Two of these carry the 2.3 kg door of a plasma cleaner; 600 a year. Each joins an upright hinge pin to a horizontal rod that slides in the front panel. Datum: the pin's axis.

- Pin: 4 mm, fixed in the door, turning in two bought flanged bushes, 4 × 6 × 4 long, flange 9 × 1.
- Door: 19 thick, its outer face 14 in front of the axis and its edge 5 beyond it. A slot 16.2 high takes block and bushes; its floor is 10 from the axis, its corners are rounded to 4.5 and its outer edge is chamfered 0.5.
- Rod: 8.025 mm, a permanent fit, square to the pin and crossing its axis.
- Rod guide: a flat hexagon, 19 behind the axis, on which the block lands.
- The door opens 110° and must stop there against the block. Someone may then push on with 30 N, 165 from the pin; two blocks share it.

Pin and rod cross at right angles in a small space, and the door's stop has to stand at a set angle to both. Milling from 6061 holds all three in one piece; 600 a year doesn't pay for a die. The block is anodised, with the fits left bare.

It is 14 high, so with two 1 mm flanges it has 0.2 of play in the slot. The nose is rounded to 7 about the pin and clears the slot's floor by 3. One 6 mm bore takes a bush from each end. The rod's hole is reamed to 8.0 for 12 mm, giving 0.025 of interference, and its run-out stops 3 short of the pin's bore.

Beside the nose a heel rises to meet the door's outer face flat at 110°. The throat between nose and heel has a radius of only 2, which clears the slot's rounded corners and lets the faces meet. A radius of 3.5 would run about 0.25 into those corners at the block's top and bottom edges, and the door would stop on two points about 1° early. The push gives 15 × 165 = 2,475 N mm per block. At about 11.5 from the pin that is 215 N on a strip 2 × 14, or 8 MPa.

The part in CadQuery (millimetres):

```python
"""Hinge block. The pin runs along z. The open door's face stops against the heel."""

from math import cos, radians, sin, tan
import cadquery as cq

REAM_STOCK, REAM_RUN_OUT = 0.2, 1  # by which the drill is smaller than the reamer, and goes deeper
EDGE = 0.5
PANEL_X = 101
DOOR_T = 19
DOOR_X = 118
DOOR_FACE = DOOR_X + DOOR_T
DOOR_SWING = 110
DOOR_HEEL_R = 5
HINGE_X = DOOR_X + DOOR_HEEL_R
HINGE_H = 14
HINGE_NOSE_R = 7
HINGE_HEEL = 13
HINGE_BACK = 26
HINGE_THROAT_R, HINGE_BACK_R, HINGE_HEEL_SLOPE = 2, 3, 4  # the throat clears the rounded corners of the door's slot
GUIDE_HEX = 3
HINGE_SEAT_X = PANEL_X + GUIDE_HEX
ROD_D = 8
ROD_SEATED = 12
LINER_D = 6


def ream(body, plane, d, depth):
    """Blind reamed hole, with the run-out that its drill leaves."""
    reamed = plane.circle(d / 2).extrude(depth)
    drilled = plane.circle((d - REAM_STOCK) / 2).extrude(depth + REAM_RUN_OUT)
    return body.cut(reamed).cut(drilled)


seat, nose, face = HINGE_SEAT_X - HINGE_X, HINGE_NOSE_R, DOOR_FACE - HINGE_X


def opened(out, along):
    a = radians(-DOOR_SWING)
    return out * cos(a) - along * sin(a), out * sin(a) + along * cos(a)


heel = opened(face, HINGE_HEEL)
# (u, v) or, for a rounded corner, (u, v, radius)
corners = [(seat, nose), (nose * tan(radians(DOOR_SWING / 2)), nose, nose), (*opened(face, nose), HINGE_THROAT_R), (*heel, EDGE),
           (heel[0] - HINGE_HEEL_SLOPE, -HINGE_BACK, HINGE_BACK_R), (seat, -HINGE_BACK)]

hinge = cq.Workplane("XY").polyline([c[:2] for c in corners]).close().extrude(HINGE_H / 2, both=True)
for u, v, radius in (c for c in corners if len(c) == 3):
    hinge = hinge.edges("|Z").edges(cq.selectors.NearestToPointSelector((u, v, 0))).fillet(radius)

hinge = hinge.cut(cq.Workplane("XY").circle(LINER_D / 2).extrude(HINGE_H / 2, both=True))
hinge = ream(hinge, cq.Workplane("YZ", origin=(seat, 0, 0)), ROD_D, ROD_SEATED)

result = hinge
```
